A robot joint measures its motor's angle with a magnet ring on the end of the hollow rotor shaft. This part carries the ring. Heights are from the brake's rear face.

- Shaft: 44 mm diameter with a 1 mm deep flat, ending at 5 mm; up to about 3,000 rpm.
- Magnet ring: 54 mm bore, 66 mm outside, 2.5 mm thick, bonded on, its underside at 11 mm.
- The brake disc's hub may float up to a height of 0.5 mm.
- Inside turns a slower hub of 46 mm diameter, from 6 mm upward. Its M3 set screw, at 8.5 mm, must be reached from outside.
- Three pillars leave a free diameter of 73 mm.
- The height is set against a gauge, and the part must come off again for service.
- 3,000 a year.

The slower hub turns inside the magnet ring, so this hub becomes a cup round it. I turn it from 6061 bar; aluminium doesn't draw off the magnets' field as steel would.

The floor is 5 mm thick with a 44 mm bore for the shaft. Above it the bore opens to 48 mm, which leaves 1 mm all round the inner hub and 0.5 mm under it. The outside is 66 mm, the same as the ring, and stays clear of the pillars. The ring sits on a face 10.5 mm up, centred by a lip 1.2 mm high with a 0.03 mm glue gap on the radius.

A press fit would prevent setting the height, so an M3 set screw in the floor bears on the shaft's flat. Opposite it, a 2.5 mm hole through the wall lets a key through to the inner hub's screw.

The model, in CadQuery:

```python
"""Arm motor hub. Its underside is z = 0, and stands 0.5 mm above the brake's rear face."""

import cadquery as cq

BOND = 0.03  # on the radius: a glue line
TAIL = 22
INNER, OUTER = MOTOR_RING = (27, 33)
OUTPUT_RING = (18, 23)
HUB_H = 10.5
HUB_T = 5
ROOM = OUTPUT_RING[1] + 1

hub = (
    cq.Workplane("XZ")
    .polyline([
        (TAIL, 0), (OUTER, 0), (OUTER, HUB_H), (INNER - BOND, HUB_H),
        (INNER - BOND, HUB_H + 1.2), (ROOM, HUB_H + 1.2), (ROOM, HUB_T), (TAIL, HUB_T),
    ])
    .close()
    .revolve(360, (0, 0), (0, 1))
)

# A lead-in on each square outside corner: the rims of the outside, the bore and the top
hub = (
    hub.edges("%CIRCLE")
    .filter(lambda e: e.radius() > OUTER - 0.01 or e.radius() < TAIL + 0.01 or e.Center().z > HUB_H + 0.01)
    .chamfer(0.3)
)

# Its own set screw, and the way to the output hub's.
set_screw = (
    cq.Workplane("YZ", origin=(OUTER, 0, HUB_T / 2))
    .circle(3 / 2)
    .extrude(-(OUTER - TAIL + 0.5))
)
key_way = (
    cq.Workplane("YZ", origin=(-OUTER, 0, HUB_H - HUB_T / 2))
    .circle(2.5 / 2)
    .extrude(OUTER - OUTPUT_RING[1] - 0.5)
)

result = hub.cut(set_screw).cut(key_way)
```
